Design the fixed neck that carries a panning camera head; 12 a year. Heights are from its lower face.

Below it, a stack of plates has eight 5.5 mm holes on a 46 mm circle. A pilot 27.9 mm across rises 3 mm into the neck. At 56 mm sits a reducer's output face, 62 mm across, with eight M4 threads 6 mm deep on a 46 mm circle, turned 22.5 degrees from the holes below. Its spinning shaft, 26 mm across, stands 1 mm down past that face.

The housing that turns round the reducer has a 64 mm opening. Its underside is at 47 mm and is 74 mm across.

A slip ring goes inside from below: a body 22 mm across reaching to 53 mm, with a 27.8 mm flange whose upper face is at 5 mm. It must not turn. Allow 155 N m of overturning, 28 N m of torque, and rain.

Everything here shares one axis, so the neck is turned from 6061-T6 bar, with its hole circles and cross hole added on the mill.

The body is 72 mm across up to 46 mm, then steps to 62 mm inside the turning housing. That leaves 1 mm under and around the opening, a narrow cranked gap that hinders rain.

Eight M4 screws go up from sunk seats 11 mm deep. The overturning loads the worst one with about 4 × 155 / (8 × 0.046) = 1.7 kN, or 190 MPa. Between them, eight M5 threads 15 mm deep take the screws from below.

The bore is 22.1 mm for the slip ring. A 28 mm seat, 5 mm deep, takes both its flange and the pilot. A radial M6 screw at 28 mm stops it turning; it passes between the M4 screws and above an M5 thread. At the top, a recess 29 mm across and 2 deep clears the spinning shaft.

The part in CadQuery (millimetres):

```python
"""Neck."""

import math
import cadquery as cq

CHASSIS_TOP = 242
DECK_T = 6
DECK_Z = CHASSIS_TOP + DECK_T
ISO_T = 6
ISO_H = 44
ADAPTER_T = 10
MOUNT_T = 10
RING_T = 12
NECK_D = 72
ADAPTER_Z = DECK_Z + 2 * ISO_T + ISO_H
MOUNT_Z = ADAPTER_Z + ADAPTER_T
NECK_Z = MOUNT_Z + MOUNT_T + RING_T
PAN_FACE = 383
SLIP_Z = 3
SLIP_SCREW_Z = 28
GEAR_SHAFT = 26
GEAR_OUTD, GEAR_OPCD, GEAR_ON, GEAR_OM = 62, 46, 8, 4  # output face and its threads
GEAR_Z = 9  # the output face stands on the neck, so far inside the pan housing
NECK_H = PAN_FACE + GEAR_Z - NECK_Z
NECK_SCREW_SEAT = 11
THREADS = {3: (0.5, 3.4, 5.5, 5.7, 2.5), 4: (0.7, 4.5, 7, 7.6, 3), 5: (0.8, 5.5, 8.5, 9.5, 4), 6: (1, 6.6, 10, 10.5, 5), 8: (1.25, 9, 13, 14, 6), 10: (1.5, 11, 16, 17.5, 8), 12: (1.75, 13.5, 18, 21, 10)}


def radial(angle):
    return cq.Vector(math.cos(math.radians(angle)), math.sin(math.radians(angle)), 0)


def gear_circle(d, depth, start=0):
    """Rods up from the foot of the neck, on the pitch circle of the gear's output face."""
    return cq.Workplane("XY").polarArray(GEAR_OPCD / 2, start, 360, GEAR_ON).circle(d / 2).extrude(depth)


SLIP_SCREW = radial(90 - 180 / GEAR_ON)

top, hollow = NECK_H - GEAR_Z - 1, GEAR_SHAFT / 2 + 1.5
bore, lead = 11.05, 0.5

# the turned section as (radius, z), with lead-in chamfers on the square outside corners
section = [
    (14, lead), (14 + lead, 0),
    (NECK_D / 2 - lead, 0), (NECK_D / 2, lead),
    (NECK_D / 2, top - lead), (NECK_D / 2 - lead, top),
    (GEAR_OUTD / 2, top),
    (GEAR_OUTD / 2, NECK_H - lead), (GEAR_OUTD / 2 - lead, NECK_H),
    (hollow + lead, NECK_H), (hollow, NECK_H - lead),
    (hollow, NECK_H - 2),
    (bore + lead, NECK_H - 2), (bore, NECK_H - 2 - lead),
    (bore, SLIP_Z + 2 + lead), (bore + lead, SLIP_Z + 2),
    (14, SLIP_Z + 2),
]
neck = cq.Workplane("XZ").polyline(section).close().revolve(360, (0, 0, 0), (0, 1, 0))

# counterbored screws into the gear
neck = neck.cut(gear_circle(THREADS[GEAR_OM][2] + 1, NECK_SCREW_SEAT))
neck = neck.cut(gear_circle(THREADS[GEAR_OM][1], NECK_H))

# neck bolts: a blind thread is drilled three pitches deeper
pitch = THREADS[5][0]
neck = neck.cut(gear_circle(5, 15, 180 / GEAR_ON))
neck = neck.cut(gear_circle(5 - pitch, 15 + 3 * pitch, 180 / GEAR_ON))

# holds the slip ring
slip_plane = cq.Plane(
    origin=SLIP_SCREW * (NECK_D / 2) + cq.Vector(0, 0, SLIP_SCREW_Z),
    xDir=cq.Vector(0, 0, 1),
    normal=SLIP_SCREW * -1,
)
neck = neck.cut(cq.Workplane(slip_plane).circle(6 / 2).extrude(NECK_D / 2 - 10))

result = neck
```
